Two motor leads leave each arm tube of a drone inside its body, over a sawn metal edge. Design the piece that guards them there and keeps them from rubbing as the machine shakes.

The tube's bore is 33 mm and its outside 35 mm. Nothing may stand outside that 35 mm, and the piece may project at most 2 mm from the tube's end. Each lead is 7.2 mm thick. Its plugs are larger than that, are already fitted, and must pass through when the lead is drawn in or replaced. Cooling air flows through the same mouth, so keep at least the upper half largely open.

It must stay put by itself and go in by hand. The air is damp and warm, at times with traces of farm chemicals. Four per machine, 20,000 a year.

It has to grip the tube, cushion the leads and give way to plugs, so it is EPDM rubber, pressed in a shut mould.

A ring reaches 5 mm into the tube. It is 0.4 mm larger than the bore all round, so it holds by its own squeeze, and its end tapers to start easily. A 1.5 mm flange covers the sawn edge; at 34.4 mm it stays inside the tube's outline.

Two eyes with a 7.2 mm bore and 2 mm walls sit side by side in the lower half, 14.6 mm apart. The upper half of the mouth stays free for air.

Each eye is slit 2.5 mm wide along its top. The plugs pass through the open part and push the empty eye aside; then the lead is pressed down through the slit. The eyes are as long as the whole bush, 6.5 mm, which spreads the pressure on the lead.

The part in CadQuery (millimetres):

```python
"""Inner bush."""

import cadquery as cq

INNER_D = 35
TUBE_WALL = 1
BUSH_FLANGE, BUSH_L, ARM_LEAD_D = 1.5, 5, 7.2
ROOT_EYES = [(-7.3, -7.3), (7.3, -7.3)]

d = INNER_D
eyes = ROOT_EYES

r, flange = d / 2 - TUBE_WALL, d / 2 - 0.3
part = (
    cq.Workplane("XY")
    .polyline([
        (-BUSH_FLANGE, r - 2),
        (-BUSH_FLANGE, flange),
        (0, flange),
        (0, r + 0.4),
        (BUSH_L - 1.5, r + 0.4),
        (BUSH_L, r - 0.4),
        (BUSH_L, r - 2),
    ])
    .close()
    .revolve(360, (0, 0), (1, 0))
)

eye_plane = cq.Workplane("YZ", origin=(-BUSH_FLANGE, 0, 0)).pushPoints(eyes)
part = part.union(eye_plane.circle(ARM_LEAD_D / 2 + 2).extrude(BUSH_FLANGE + BUSH_L))
part = part.cut(eye_plane.circle(ARM_LEAD_D / 2).extrude(BUSH_FLANGE + BUSH_L))

for y, z in eyes:
    slot = cq.Workplane("XY").box(4 * BUSH_L, 2.5, ARM_LEAD_D, centered=(True, True, False))
    part = part.cut(slot.translate((0, y, z)))

result = part
```
